When a multicopter's rescue parachute opens, three posts take its bridle's pull into the airframe. Fifteen are needed a year.

Heights in mm from the top of the lower hub plate, on the post's own axis:

- The lower plate is 2 thick, with a 4.5 hole. Under it is an aluminium ring 8 thick, tapped M4.
- An upper plate lies from 30 to 32 and has an 8.3 hole for the post.
- A 2 mm cord is looped through the post above the upper plate and mustn't be cut by it.
- A hatch closes over the post, with its underside at 46.5. Its skirt hangs down to 44, 2 mm outside the post.
- Load: 270 N upwards when the three share the shock. Any one must bear the full 800 N alone.
- Outdoors, with rain.

The governing case is 800 N on one post. The M4 thread is its smallest section: 800 / 8.8 mm² = 91 MPa, well within 303 stainless, which turns easily and won't rust. So the post is a turned bar with its stud in one piece.

The stud is 9 mm long: 2 mm pass the lower plate and 7 mm reach into the ring without coming out below. The body is 8 mm thick and shoulders on the lower plate. The upper plate steadies it with 0.3 mm of play.

From 33.5 mm up, the bar is milled to a tongue 4 mm thick and 7.6 mm wide, with a 3.5 mm eye at 37.5 mm. Countersinking the eye wouldn't save the cord: each countersink leaves two corners, and the loop also bears on the tongue's top and side edges. So both mouths of the eye and the tongue's whole outline have a 1 mm radius, and are polished. At 7.6 mm wide, the rounded sides lie just inside the 8 mm bar and just clear of the eye's rounded mouths.

Above the eye 3.25 mm of metal remain, or 12.1 mm² on each side less the rounded edges: 800 / (2 × 12.1) = 33 MPa in shear. Beside the eye 14.7 mm² are left in all, still more than the thread's 8.8 mm². The top, at 42.5 mm, stays 4 mm under the hatch.

The model, in OpenSCAD:

```openscad
// Bridle post. Screwed through the lower plate into the roof ring, so that the canopy pulls on the frame and not on its canister; each can bear the whole opening shock

$fn = 96;

LEAD_IN = 0.5;
POST_D = 8;
POST_H = 42.5;
STUD_D = 4;
STUD_L = 9;
EYE_ROOT = 33.5;
EYE_Z = 37.5;
EYE_T = 4;
EYE_D = 3.5;
TONGUE_W = 7.6;
TONGUE_CORNER = 2.5;
CORD_R = 1;  // on every edge that the cord bears on; polished

eps = 0.01;
r = POST_D / 2;
stud = STUD_D / 2;

// a disc with rounded rims, for one corner of the tongue
module tongue_corner() {
    rotate_extrude()
        hull() {
            translate([0, -EYE_T / 2])
                square([TONGUE_CORNER - CORD_R, EYE_T]);
            for (s = [-1, 1])
                translate([TONGUE_CORNER - CORD_R, s * (EYE_T / 2 - CORD_R)])
                    circle(CORD_R);
        }
}

// the eye, flared at both mouths
module eye() {
    mouth = EYE_D / 2 + CORD_R;
    y = EYE_T / 2 - CORD_R;
    step = 360 / $fn;
    rotate_extrude()
        polygon(concat(
            [[0, -EYE_T / 2 - eps], [mouth, -EYE_T / 2 - eps]],
            [for (a = [270:-step:180]) [mouth + CORD_R * cos(a), -y + CORD_R * sin(a)]],
            [for (a = [180:-step:90]) [mouth + CORD_R * cos(a), y + CORD_R * sin(a)]],
            [[mouth, EYE_T / 2 + eps], [0, EYE_T / 2 + eps]]
        ));
}

// the tongue; its lower half is lost in the body
module tongue() {
    x = TONGUE_W / 2 - TONGUE_CORNER;
    rotate([90, 0, 0])
        difference() {
            hull()
                for (sx = [-1, 1],
                     z = [2 * EYE_ROOT - POST_H + TONGUE_CORNER, POST_H - TONGUE_CORNER])
                    translate([sx * x, z, 0])
                        tongue_corner();
            translate([0, EYE_Z, 0])
                eye();
        }
}

module body() {
    rotate_extrude()
        polygon([
            [0, -STUD_L],
            [stud - LEAD_IN, -STUD_L],
            [stud, LEAD_IN - STUD_L],
            [stud, 0],
            [r, 0],
            [r, EYE_ROOT],
            [0, EYE_ROOT]
        ]);
}

union() {
    tongue();
    body();
}
```
